- Leads two screened cables, 3 and 3.9 mm thick, out of a moving carriage: under a fixed cover's edge, then over a sealing band. Inner bend radius at least 7 mm.
- Datum: X along the travel from the duct's middle, Y from the stage's centre line, Z up from its underside.
- Carriage: floor at Z 45 with an M3 thread at Y 40.5, then a channel 16 mm wide from Y 45.5, its floor at Z 35.
- Cover, sliding past along X: edge from Y 56.5 to 62.5, down to Z 43; roof above Z 55.
- Band, also sliding past: 0.1 mm steel at Y 72, top edge at Z 53. It is fitted from below.
- Saddle: 16 mm notch, open up to Z 62.2; outer face at Y 82.5. A clamp there presses the cables inward at Z 45 to 53.
- 120 a year.

The cables must cross two things that slide past, so the duct fixes their path as a wave: down under the cover, up and over the band. I mill it from acetal, which insulates and will not scratch the band if they touch.

A web 8 mm wide stands in the middle of the 16 mm channel and leaves a 4 mm lane for a cable on each side. Two walls rounded to 7 mm radius set the bends. The cables pass beneath the first and over the second.

The first wall is hollowed from above for the cover's edge, with 1 mm clear at both sides and below. The second has a slit 3.2 mm wide, open at the bottom, so that the band can slide up into it. The slit's round top clears the band's edge by about 0.5 mm.

The outer face stands at Y 83.7, 1.2 mm proud of the saddle, as an anvil for the clamp. A 3 mm tongue takes the M3 screw.

The model, in build123d:

```python
"""Base lead duct."""

from functools import cache
from build123d import *

CUTTER_R, TIGHT_R = 3.5, 2.6  # inside corners of milled pockets, and where room is short
LEDGE_Z = 29
BLOCK_H = 13
SADDLE_TOP = 70
RISER_Y = 67.5
BODY_W, BODY_Z, BODY_TOP = 111, LEDGE_Z + BLOCK_H, 54
RISER_T = 8
RISER_TOP = 55
WELL_Z = 45
CHANNEL_W = 16
CHANNEL_Y = 45.5
CHANNEL_Z = 35
LEAD_D = {1: 3, -1: 3.9}  # over their screens: the motor lead on the duct's +X side, the feedback lead on its -X side
DUCT_PLAY, DUCT_WEB, DUCT_R = 0.2, 8, 1.6
DUCT_W, DUCT_FRONT = CHANNEL_W - 2 * DUCT_PLAY, CHANNEL_Y + DUCT_R
DUCT_BEND, DUCT_LANE = 7, 4  # the leads' inner radius, and the room beside each wall
DUCT_DIP = (58.7, CHANNEL_Z + DUCT_LANE + DUCT_BEND)
DUCT_CREST = (DUCT_DIP[0] + 2 * DUCT_BEND + DUCT_LANE, 51)  # centre of the leads' bend over the side strip
DUCT_OUT_Y, DUCT_TOP = DUCT_CREST[0] + DUCT_BEND, DUCT_CREST[1] + DUCT_BEND + DUCT_LANE
DUCT_SCREW_Y, DUCT_TONGUE_T = 40.5, 3
DUCT_SLIT_Y, DUCT_SLIT_TOP = 72.8, 53.8  # the side strip runs in the slit
CLEAR = {2.5: 2.7, 3: 3.4, 4: 4.5, 5: 5.5, 6: 6.6}
PX = (1, 0, 0)
UP = (0, 0, 1)


def span(size, middle=0):
    return middle - size / 2, middle + size / 2


def facing(way, points):
    """Places at the points, with their z along way."""
    return [Location(Plane(p, z_dir=way)) for p in points]


def slab(x, y, z, mode=Mode.ADD):
    with Locations((sum(x) / 2, sum(y) / 2, sum(z) / 2)):
        Box(abs(x[1] - x[0]), abs(y[1] - y[0]), abs(z[1] - z[0]), mode=mode)


def pad(plane, u, v, w, radius, mode=Mode.ADD):
    """A rectangle u by v with round corners on the plane, extruded from w[0] to w[1]."""
    with BuildSketch(plane.offset(w[0])) as outline:
        with Locations((sum(u) / 2, sum(v) / 2)):
            RectangleRounded(u[1] - u[0], v[1] - v[0], radius)
    extrude(outline.sketch, amount=w[1] - w[0], dir=plane.z_dir, mode=mode)


def pocket(plane, u, v, w, radius=CUTTER_R):
    pad(plane, u, v, w, radius, Mode.SUBTRACT)


def oval(plane, at, between, width, w, turn=0, mode=Mode.ADD):
    """A slot's shape on the plane, with its two centres so far apart, extruded from w[0] to w[1]."""
    with BuildSketch(plane.offset(w[0])) as outline:
        with Locations(at):
            SlotCenterToCenter(between, width, rotation=turn)
    extrude(outline.sketch, amount=w[1] - w[0], dir=plane.z_dir, mode=mode)


def profile(plane, corners, w, mode=Mode.ADD):
    """An outline of (u, v) or (u, v, radius) corners on the plane, extruded from w[0] to w[1]."""
    with BuildSketch(plane.offset(w[0])) as outline:
        Polygon(*[c[:2] for c in corners], align=None)
        for u, v, radius in (c for c in corners if len(c) == 3):
            fillet(outline.vertices().sort_by_distance((u, v, 0))[0], radius)
    extrude(outline.sketch, amount=w[1] - w[0], dir=plane.z_dir, mode=mode)


@cache
def turned(*outline):
    """A solid of (radius, z) corners about z."""
    with BuildPart() as part:
        with BuildSketch(Plane.XZ):
            Polygon((0, outline[0][1]), *[c for c in outline if c[0]], (0, outline[-1][1]), align=None)
        revolve(axis=Axis.Z)
    return part.part


def bore(face, points, *outline, mode=Mode.SUBTRACT):
    shape = turned(*outline)
    with Locations(*facing(face, points)):
        add(shape, mode=mode)


def boss(face, points, d, height):
    bore(face, points, (d / 2, 0), (d / 2, height), mode=Mode.ADD)


def drill(face, points, d, depth, blind=False):
    """Holes in the face that looks along `face`; a blind one ends in the drill's point."""
    bore(face, points, (d / 2, 0), (d / 2, -depth), (0, -depth - 0.3 * d * blind))


sealed = True

near, far = BODY_W / 2, RISER_Y - RISER_T / 2
tip, tongue_top, sole = DUCT_SCREW_Y - 3.5, WELL_Z + DUCT_TONGUE_T, CHANNEL_Z + DUCT_PLAY
top, (dip_y, dip_z), (crest_y, crest_z) = RISER_TOP - DUCT_PLAY, DUCT_DIP, DUCT_CREST
if sealed:
    outer = [(DUCT_OUT_Y, sole), (DUCT_OUT_Y, DUCT_TOP, CUTTER_R), (far, DUCT_TOP)]
else:
    outer = [(far + RISER_T, sole), (far + RISER_T, top), (far, top)]
with BuildPart() as part:
    profile(Plane.YZ, [(tip, tongue_top), (tip, WELL_Z), (DUCT_FRONT, WELL_Z, DUCT_R), (DUCT_FRONT, sole), *outer,
                       (far, BODY_TOP), (DUCT_FRONT, BODY_TOP), (DUCT_FRONT, tongue_top, DUCT_R)], span(DUCT_WEB))
    for side, d in LEAD_D.items():
        z = dip_z if sealed else CHANNEL_Z + d + DUCT_BEND  # where there is no lead clamp, this wall grips the lead
        boss((side, 0, 0), [(0, dip_y, z)], 2 * DUCT_BEND, DUCT_W / 2)
        slab((0, side * DUCT_W / 2), span(2 * DUCT_BEND, dip_y), (z, BODY_TOP))
    if sealed:
        slab(span(DUCT_W), (far, dip_y + DUCT_BEND), (BODY_TOP, DUCT_TOP - TIGHT_R))
        boss(PX, [(-DUCT_W / 2, crest_y, crest_z)], 2 * DUCT_BEND, DUCT_W)
        slab(span(DUCT_W), span(2 * DUCT_BEND, crest_y), (sole, crest_z))
        oval(Plane.YZ, (DUCT_SLIT_Y, sole), 2 * (DUCT_SLIT_TOP - DUCT_R - sole), 2 * DUCT_R, span(DUCT_W), 90, Mode.SUBTRACT)
    pocket(Plane.YZ, (near, far), (BODY_Z, SADDLE_TOP), span(DUCT_W), DUCT_R)
    drill(UP, [(0, DUCT_SCREW_Y, tongue_top)], CLEAR[3], DUCT_TONGUE_T)

result = part.part
```
